- Job: one of 18 fixed contacts in a transformer's off-circuit tap changer. It joins a coil lead to a copper ring that bridges two neighbouring contacts.
- It hangs from an insulating deck 8 mm thick. Datum: the deck's underside, z up. The hole widens from 6.2 mm there to 6.4 mm at the top.
- Above the deck come an M6 thin nut (3 mm), a cable lug (1.5 mm), a lock washer (1.6 mm) and an M6 nut (5.2 mm).
- The ring is 12 mm high, from z = -4 to -16, and touches a round face 6 mm from the contact's axis. It presses with up to 22 N and rolls past when the tap is changed.
- Neighbours are 20.1 mm away; keep 8 mm of oil between heads.
- 10.5 A continuous, 262 A for 2 s.
- Oil up to 100 °C. The nuts are tightened from above, with the head reachable only from below.
- 10,800 a year.

At 10,800 a year, a stud with a head is best cold headed from wire, with its thread rolled. C260 brass is ductile enough for that. Silver plating keeps the contact face from tarnishing in hot oil.

The head is 12 mm thick and 18 mm long. Above its end chamfer, from z = -16.5 up, it is cylindrical, so the ring bears over its full height. Neighbouring heads are 8.1 mm apart.

A plain 6 mm shank centres the contact in the deck. The M6 thread starts at z = 7, 1 mm inside the hole, so the first nut clamps the deck and does not run out of thread. Nuts, lug and washer end at z = 19.3, and the stud reaches 22.

A round head would spin as the nuts are tightened. A 5 mm hexagon socket, 3 mm deep in its lower end, takes a key.

The thread's 20 mm² carries 10.5/20 = 0.5 A/mm², and 13 A/mm² in a short circuit.

The part in OpenSCAD (millimetres):

```openscad
// Fixed contact. The origin lies under the deck; its M6 stud takes the tap lead, while a key holds the head.

$fn = 96;

CONTACT_D = 12;
CONTACT_H = 18;
CONTACT_SHANK = 6;
CONTACT_STUD = 22;
CONTACT_KEY = 5;
CONTACT_KEY_DEPTH = 3;
STUD_D = 6;      // M6
STUD_PITCH = 1;  // coarse
eps = 0.01;

module hexagon(flats) {
    circle(r = flats / 2 / cos(30), $fn = 6);
}

// The (r, z) section of the contact.
module contact_section(stud) {
    r = CONTACT_D / 2;
    blank = (STUD_D - 0.65 * STUD_PITCH) / 2;
    polygon([
        [0, -CONTACT_H],
        [r - 1.5, -CONTACT_H],
        [r, 1.5 - CONTACT_H],
        [r, 0],
        [3, 0],
        [3, CONTACT_SHANK - 1],
        [blank, CONTACT_SHANK],
        [blank, CONTACT_SHANK + 1],
        [stud / 2, CONTACT_SHANK + 1],
        [stud / 2, CONTACT_STUD - stud / 2 + 2.3],
        [2.3, CONTACT_STUD],
        [0, CONTACT_STUD]
    ]);
}

difference() {
    rotate_extrude() contact_section(STUD_D);
    translate([0, 0, -CONTACT_H - eps])
        linear_extrude(CONTACT_KEY_DEPTH + eps) hexagon(CONTACT_KEY);
}
```
